On the side of a kitchen machine, a small pump motor sits on a steel bracket and needs covering. Datum: x outward from the machine's side, y rearward from the back of the bracket's front plate, z up from a level 1.5 mm below the bracket's lower lip.

- Front plate: 71 wide from z 0 to 69; a narrower part runs on below. The cover closes the space behind it above z 0 and must not stand out past its edges.
- The bracket's back plate, 1.5 thick, lies on the machine's side and ends at y 96.5 and, at the top, at z 67.
- A tab of the bracket, 13 wide and 1.5 thick, rises through the top at y 18 to 31.
- The bracket's lower lip has its underside at z 1.5, with M4 nuts at x 14, y 21.5 and 76.5.
- Motor: 42 mm square round (34, 31), 68 long, with its lead behind.
- Splashes from above; wiped daily; removable for service.
- 1,200 a year.

Front and inner side are already closed by the bracket, so the cover needs only four walls: outer side, top, bottom and rear. I fold them from one blank of 1.5 mm 304, which stands splashes bare. At this number a laser and a press brake beat a drawing tool, and the open corners save welding.

The outer wall carries three flanges. The top has the larger inner bend, 3 mm, against 1.5 mm for the others. It also runs on over the rear flange, flush with its outer face, to keep most water from above out of the joint. This run-on stops 6.5 mm short of the outer side, and the rear flange ends 3.5 mm below it, so some drops get in there; they fall at least 25 mm behind the motor and leave by the 2 mm slit between the bottom and rear flanges. A notch clears the bracket's tab by 0.3 mm on its three free sides, and 0.2 mm of play is left behind the front plate.

The bottom flange slides under the bracket's lip, where two screws enter from below. No screw hole faces upward, and the outer wall stays plain for wiping. Undoing both screws lets the cover pull straight off sideways.

The part in FreeCAD (millimetres):

```python
"""Pump cover. The brief's datum lies at x 142, y 138.5, z 228 here; the axes point the same way."""

import math

import FreeCAD as App
import Part
from FreeCAD import Vector

UP, DOWN, REAR, LEFT = Vector(0, 0, 1), Vector(0, 0, -1), Vector(0, 1, 0), Vector(-1, 0, 0)


def polar(radius, degrees, centre=(0, 0)):
    return centre[0] + radius * math.cos(math.radians(degrees)), centre[1] + radius * math.sin(math.radians(degrees))


HALF = 142
THICK, THIN = 3, 1.5
THIN_KNEE = 2 * THIN
PUMP_Y, PUMP_END, PUMP_OUT, PUMP_LOW, PUMP_TOP = 137, 235, 213, 228, 297
PUMP_TAB, PUMP_TAB_W = (163, PUMP_TOP + 7), 13
CLEAR = 4.5
SCREWS = [Vector(156, y, PUMP_LOW) for y in (160, 215)]


def block(x0, x1, y0, y1, z0, z1):
    return Part.makeBox(x1 - x0, y1 - y0, z1 - z0, Vector(x0, y0, z0))


def flange(a, b, out, up, flat, t, r):
    """Folds a flange from the edge a-b on a sheet's inner face: a bend of inner radius r, then a flat."""
    a, b = Vector(*a), Vector(*b)
    bends = []
    for radius in (r, r + t):
        points = [polar(radius, angle, (0, r)) for angle in (-90, -45, 0)]
        bends.append([a + out * u + up * v for u, v in points])
    inner, outer = bends
    inner_tip, outer_tip = inner[2] + up * flat, outer[2] + up * flat
    section = Part.Wire([
        Part.Arc(*inner).toShape(),
        Part.makeLine(inner[2], inner_tip),
        Part.makeLine(inner_tip, outer_tip),
        Part.makeLine(outer_tip, outer[2]),
        Part.Arc(outer[2], outer[1], outer[0]).toShape(),
        Part.makeLine(outer[0], inner[0]),
    ])
    return Part.Face(section).extrude(b - a)


inner, low, high, front, end = PUMP_OUT - THIN, PUMP_LOW + THIN_KNEE, PUMP_TOP - THIN - THICK, PUMP_Y + THIN + 0.2, PUMP_END - THIN_KNEE

cover = block(inner, PUMP_OUT, front, end, low, high)
cover = cover.multiFuse([
    flange((inner, front, high), (inner, end - 0.5, high), UP, LEFT, inner - THICK - HALF - 0.3, THIN, THICK),
    block(HALF + 0.3, inner - THICK - 2, end - 0.5, PUMP_END, PUMP_TOP - THIN, PUMP_TOP),
    flange((inner, front, low), (inner, end - 0.5, low), DOWN, LEFT, inner - THIN - HALF - 4, THIN, THIN),
    flange((inner, end, low + 0.5), (inner, end, high - 0.5), REAR, LEFT, inner - THIN - HALF - 2, THIN, THIN),
]).removeSplitter()
cover = cover.cut(block(HALF, HALF + THIN + 0.3, PUMP_TAB[0] - PUMP_TAB_W / 2 - 0.3, PUMP_TAB[0] + PUMP_TAB_W / 2 + 0.3, PUMP_TOP - THIN, PUMP_TOP))
for point in SCREWS:
    cover = cover.cut(Part.makeCylinder(CLEAR / 2, THIN, point, UP))

result = cover.removeSplitter()
Part.show(result)
```
